- Job: carry one phase's current from a disconnector's blades to its cable bushing, inside a tank of dry SF6 that is sealed for 30 years.
- Current: 630 A continuous; 20 kA short circuit, 50 kA peak.
- Datum: the blade shaft's axis; x right, z up, y back from the front blade's contact face.
- Shaft: hexagon, 24 mm across flats, turning freely through the link.
- Blades: two, with round 50 mm hubs, pressed against the link's faces at y = 0 and y = 8. They swing from pointing left to pointing down.
- Bushing conductor: a flat 25 mm end with an M12 thread, facing back, at x = 40, y = 58, z = -242.
- Earthed metal, to be cleared by 40 mm: a contact at x = ±15, y = 0 to 8, below z = -95; the tank wall at y = -9 and the bushing's seat at y = -1, both below z = -144.
- Quantity: 800 a year.

The link joins a hinge to a bolted face 58 mm further back and 242 mm lower, and has to stay clear of earthed metal on the way.

- **Section.** Copper bar of 32 × 8 mm carries 630 / 256 = 2.5 A/mm². The 8 mm also fills the space between the blades.
- **Hinge eye.** It is 52 mm across, so the 50 mm hubs bear on it all round. The 28.2 mm bore clears the hexagon's 27.7 mm corners.
- **Route.** An arm runs 85 mm to the right before the link turns down. That leaves 54 mm to the earth contact.
- **Crank.** A straight leg would pass 9 mm from the wall and 1 mm from the seat. Two 45° bends set it back, to 67 and 59 mm. Its foot then turns left to the bushing.
- **Making.** The outline is laser cut and bent twice, and the 13 mm bolt hole is drilled. Silver plating keeps the resistance low at the sliding hinge and the bolted joint.

The part in build123d (millimetres):

```python
"""Front link. Cranked back over the tank's step to the nearest bushing."""

import math
from build123d import *

def polar(radius, angle, about=(0, 0)):
    return (about[0] + radius * math.cos(math.radians(angle)), about[1] + radius * math.sin(math.radians(angle)))


def offset_to(spot, origin):
    return (spot[0] - origin[0], spot[1] - origin[1], *spot[2:])


def heading(start, end):
    return math.degrees(math.atan2(end[1] - start[1], end[0] - start[0]))


ORIGIN = (0, 0)
CLEAR = {4: 4.5, 5: 5.5, 6: 6.6, 8: 9, 10: 11, 12: 13}  # the hole that passes each screw
SHEET = 2
BEND_RADIUS = {0.8: 0.8, 1: 1, 2: 2, 3: 4, 4: 5, 5: 7, 8: 10}  # by thickness
STEP_Y = 392
BUSHING_Z = 580
BUSHING_PITCH = 125
BUSHING_TAIL = 70
BUSHING_XS = [BUSHING_PITCH * n for n in (1, 0, -1)]
POLE_PITCH, POLE_MID = 150, 510
POLE_YS = [POLE_MID + POLE_PITCH * n for n in (-1, 0, 1)]
BAR = 8
BLADE_OFF = 48
LINK_X = 85
LINK_W = 32
LINK_EYE = 52
LINK_BORE = 28.2
LINK_DROP = 50
BLADES = (85, 822)
PLANES = {"x": (Plane.YZ, 1), "y": (Plane.XZ, -1), "z": (Plane.XY, 1)}


def poly(*corners, origin=ORIGIN):
    """An outline through corners (u, v), or (u, v, radius) where they are rounded."""
    corners = [offset_to(c, origin) for c in corners]
    with BuildSketch() as outline:
        Polygon(*[c[:2] for c in corners], align=None)
        for corner in corners:
            if len(corner) > 2 and corner[2]:
                fillet(outline.vertices().sort_by_distance((*corner[:2], 0))[0], corner[2])
    return outline.sketch


def discs(diameter, *spots, origin=ORIGIN):
    with BuildSketch() as outline:
        with Locations(*[offset_to(s, origin) for s in spots or [origin]]):
            Circle(diameter / 2)
    return outline.sketch


def lever(hub, *eyes):
    """Circles (u, v, radius), each eye tied to the hub by its two tangents."""
    with BuildSketch() as outline:
        for eye in eyes:
            way, spread = heading(hub, eye), math.degrees(math.acos((hub[2] - eye[2]) / math.dist(hub[:2], eye[:2])))
            a, b, c, d = [polar(end[2], way + s * spread, end) for end, s in ((hub, -1), (eye, -1), (eye, 1), (hub, 1))]
            with BuildLine():
                Line(a, b)
                ThreePointArc(b, polar(eye[2], way, eye), c)
                Line(c, d)
                ThreePointArc(d, polar(hub[2], way + 180, hub), a)
            make_face()
    return outline.sketch


def slot(width, start, end):
    return lever((*start, width / 2), (*end, width / 2))


def pad(axis, start, end, *outlines, less=(), mode=Mode.ADD):
    """Sketches outlines square to the axis (x: y, z; y: x, z; z: x, y) and extrudes them from start to end."""
    plane, way = PLANES[axis]
    with BuildSketch(plane.offset(way * start)) as section:
        add(outlines)
        if less:
            add(less, mode=Mode.SUBTRACT)
    extrude(section.sketch, amount=way * (end - start), dir=plane.z_dir, mode=mode)


def bent(points, thick, radius):
    """The corners of a sheet's section. The points lie on the face that is outside the first bend."""
    ways = [heading(a, b) for a, b in zip(points, points[1:])]
    turns = [0, *[(b - a + 180) % 360 - 180 for a, b in zip(ways, ways[1:])], 0]
    side, near, far = math.copysign(1, turns[1]), [], []
    for point, way, turn in zip(points, [ways[0], *ways], turns):
        outer = turn * side > 0
        near.append((*point, turn and radius + thick * outer))
        far.append((*polar(thick / math.cos(math.radians(turn / 2)), way + turn / 2 + 90 * side, point), turn and radius + thick * (not outer)))
    return [*near, *far[::-1]]


def fold(axis, start, end, *points, thick=SHEET):
    """Folded sheet, seen along the axis."""
    pad(axis, start, end, poly(*bent(points, thick, BEND_RADIUS[thick])))


def link_outline(*corners):
    """A cable link's hinge eye and its run through corners, from the blade shaft."""
    return [discs(LINK_EYE), *[slot(LINK_W, a, b) for a, b in zip([ORIGIN, *corners], corners)]]


def link_crank(phase):
    return STEP_Y + BUSHING_TAIL - (POLE_YS[phase] + BLADE_OFF - BAR / 2)


end, back = offset_to((BUSHING_XS[0], BUSHING_Z), BLADES), link_crank(0)
with BuildPart() as link:
    pad("y", 0, BAR, *link_outline((LINK_X, 0)), less=[discs(LINK_BORE)])
    fold("x", LINK_X - LINK_W / 2, LINK_X + LINK_W / 2, ORIGIN, (0, -LINK_DROP), (back, -LINK_DROP - back), (back, end[1]), thick=BAR)
    pad("y", back, back + BAR, slot(LINK_W, (LINK_X, end[1]), end), less=[discs(CLEAR[12], end)])

result = link.part
```
